A pool cleaner's handle has a hollow arm at each side, open outward, with a hollow float in a cradle at its top. The cover closes the arm and keeps the float in.

Heights are from the handle's pivot axis, depths outward from the seam, which leans out by 4 degrees.
- Arm: 36 mm wide, rounded 18 mm below the axis. The cradle widens to 132 mm at 225 mm height.
- Float: its skirt stops just behind the seam, 118 mm wide at height 224. Its cap, 3 to 4 mm smaller at the sides and below, stands 17 mm out.
- Screws, 3.9 mm: one at the axis into the pivot, against a seat 6 mm behind the seam; one at height 160, seated at the seam.
- The float pushes with about 7 N. Expect knocks at the poolside, and sun.
- It must come off for service.
- 60,000 a year.

Two things shape this cover: the float's cap must show through it, and its skirt must not. The upper end is therefore a fork, open at the top, whose inner edge follows the cap with a small gap and overlaps the skirt by about 3 mm. The float is trapped without a fastener of its own.

ASA keeps its colour and toughness in the sun. The cover is a moulded shell with walls of 2.4 mm, up to 14 mm deep, with bevelled outer edges against knocks.

Each screw head sits at the bottom of a tube, on a 3 mm floor. The lower tube reaches 6 mm past the seam onto its seat, so the same screw also draws the pivot tight in the arm. A 12 mm notch at the lower end lets a screwdriver prise the cover off. The mould parts at the leaning seam.

The model, in CadQuery:

```python
"""Arm cover. Z is the height above the pivot axis. Y runs outward from the cleaner's middle, so at the axis the seam lies at Y = 186."""

import math
import cadquery as cq

DRAFT = 1.0
FINE = 0.6
WALL = 3.0
ROOT = WALL / 4
CLEAR = 4.4
ARM_Y, ARM_SPLAY, ARM_X, ARM_SCREW_Z = 186, 0.07, 18, 160  # the seam between bar and arm cover, and how it leans outward
CRADLE = [(0, 166), (17, 168, 6), (72, 222, 21), (55, 248.5, 3), (0, 258)]
FLOAT_CAP = [(12.5, 178, 9), (62, 226, 13), (38, 249, 42), (0, 253.5, 100)]


def tan(degrees):
    return math.tan(math.radians(degrees))


def both(half):
    """An outline from its right half."""
    return half + [(-c[0], *c[1:]) for c in half[::-1] if c[0]]


def strokes(corners, inset):
    """The lines (start, end) and arcs (start, middle, end) of an outline that is moved inward by inset."""
    points, bends = [complex(*c[:2]) for c in corners], []
    hand = math.copysign(1, sum((p.conjugate() * q).imag for p, q in zip(points, points[1:] + points[:1])))
    for k, corner in enumerate(corners):
        u, v = points[k] - points[k - 1], points[(k + 1) % len(points)] - points[k]
        u, v = u / abs(u), v / abs(v)
        turn, way = math.atan2((v / u).imag, (v / u).real), 1j * (u + v) / abs(u + v)
        p = points[k] + hand * way * inset / math.cos(turn / 2)
        if len(corner) < 3:
            bends.append((p,))
            continue
        side = math.copysign(1, turn)
        r = max(corner[2] - hand * side * inset, 0.2)
        centre, back = p + side * way * r / math.cos(turn / 2), r * math.tan(abs(turn) / 2)
        bends.append((p - u * back, centre - side * way * r, p + v * back))
    return [s for a, b in zip(bends, bends[1:] + bends[:1]) for s in ([a, (a[2], b[0])] if len(a) > 1 else [(a[0], b[0])])]


def lofted(levels):
    """A solid through levels (Y at the axis, corners, inset) that lean as the arm's seam does, straight from each to the next."""
    rings = [
        [[cq.Vector(p.real, y + ARM_SPLAY * p.imag, p.imag) for p in s] for s in strokes(corners, inset)]
        for y, corners, inset in levels
    ]

    def edge(s):
        return cq.Edge.makeThreePointArc(*s) if len(s) > 2 else cq.Edge.makeLine(*s)

    faces = [cq.Face.makeFromWires(cq.Wire.assembleEdges([edge(s) for s in ring])) for ring in (rings[0], rings[-1])]
    for lower, upper in zip(rings, rings[1:]):
        for s, t in zip(lower, upper):
            if len(s) == 2:
                faces.append(cq.Face.makeFromWires(cq.Wire.makePolygon([s[0], s[1], t[1], t[0]], close=True)))
            else:
                faces.append(cq.Face.makeRuledSurface(edge(s), edge(t)))
    return cq.Workplane(obj=cq.Solid.makeSolid(cq.Shell.makeShell(faces)).fix())


def peg(z, d, y0, y1):
    """A round peg that narrows from y0 inward to y1 by its draft."""
    length = y0 - y1
    return cq.Workplane(
        obj=cq.Solid.makeCone(d / 2, d / 2 - length * tan(DRAFT), length, cq.Vector(0, y0, z), cq.Vector(0, -1, 0))
    )


def arm_pad(corners, y0, y1, draft=FINE, inset=0.0):
    """An extrusion across the cleaner between two planes that lean as the arm's seam does."""
    return lofted([(ARM_Y + y0, corners, inset), (ARM_Y + y1, corners, inset + abs(y1 - y0) * tan(draft))])


def above_seam(p):
    return p.y - ARM_SPLAY * p.z - ARM_Y


PIVOT_SEAT = 180
FORK = both([*FLOAT_CAP[:2], (50.5, 237), (50.5, 275)])


def arm_form(under):
    """The arm cover's outside, or what lies under it by so much."""
    outline = both([(ARM_X, -18, 17), (ARM_X, 168.9, 12), *CRADLE[2:]])
    step = (
        cq.Workplane("YZ")
        .polyline([(ARM_Y + ARM_SPLAY * z + y - under, z) for y, z in ((11.5, -30), (11.5, 64), (14.6, 72), (30, 72), (30, -30))])
        .close()
        .extrude(30, both=True)
    )
    return lofted([
        (ARM_Y - bool(under), outline, under),
        (ARM_Y + 9 - 0.4 * under, outline, under + 0.2),
        (ARM_Y + 14 - under, outline, 3.4 + 0.3 * under),
    ]).cut(step)


def room_rim(e):
    """Whether an edge runs round the outer end of the room in the arm, below the fork."""
    c = e.Center()
    return (
        min(above_seam(e.startPoint()), above_seam(e.endPoint())) > 9
        and c.z < ARM_SCREW_Z + 5
        and (abs(c.x) > 5 or c.z < 0)
    )


def make_arm_cover():
    upper = ARM_Y + ARM_SCREW_Z * ARM_SPLAY
    room = arm_form(2.4).cut(arm_pad(FORK, -2, 20, -FINE, -2.2)).edges().filter(room_rim).fillet(1)
    room = room.cut(peg(0, 13.4, 200, 170)).cut(peg(ARM_SCREW_Z, 13.4, 215, 190))

    cover = arm_form(0).cut(room).cut(arm_pad(FORK, 16, -2, -FINE, 0.35))
    # the roots of the two pegs
    cover = cover.edges().filter(lambda e: e.IsClosed() and above_seam(e.Center()) > 5).fillet(ROOT)

    pivot = cq.Workplane(origin=(0, PIVOT_SEAT, 0)).box(18, ARM_Y + 3 - PIVOT_SEAT, 18, centered=(True, False, True))
    cover = cover.union(peg(0, 13.4, 200, 170).intersect(pivot))

    for z, seat, face in ((0, PIVOT_SEAT, ARM_Y + 11.5), (ARM_SCREW_Z, upper, upper + 14)):
        screw = (
            cq.Workplane("XY", origin=(0, 0, z))
            .polyline([
                (0, seat - 5), (CLEAR / 2, seat - 5), (CLEAR / 2, seat + WALL), (4.1, seat + WALL),
                (4.3, face - 1.2), (6.2, face + 1), (0, face + 1),
            ])
            .close()
            .revolve(360, (0, 0, 0), (0, 1, 0))
        )
        cover = cover.cut(screw)

    seat_room = cq.Workplane(origin=(0, 180, ARM_SCREW_Z)).box(15, upper - 180, 15, centered=(True, False, True))
    prise_notch = arm_pad([(-6, -20), (6, -20), (6, -12), (-6, -12)], -1, 1.8, 3)
    return cover.cut(seat_room).cut(prise_notch)


result = make_arm_cover()
```
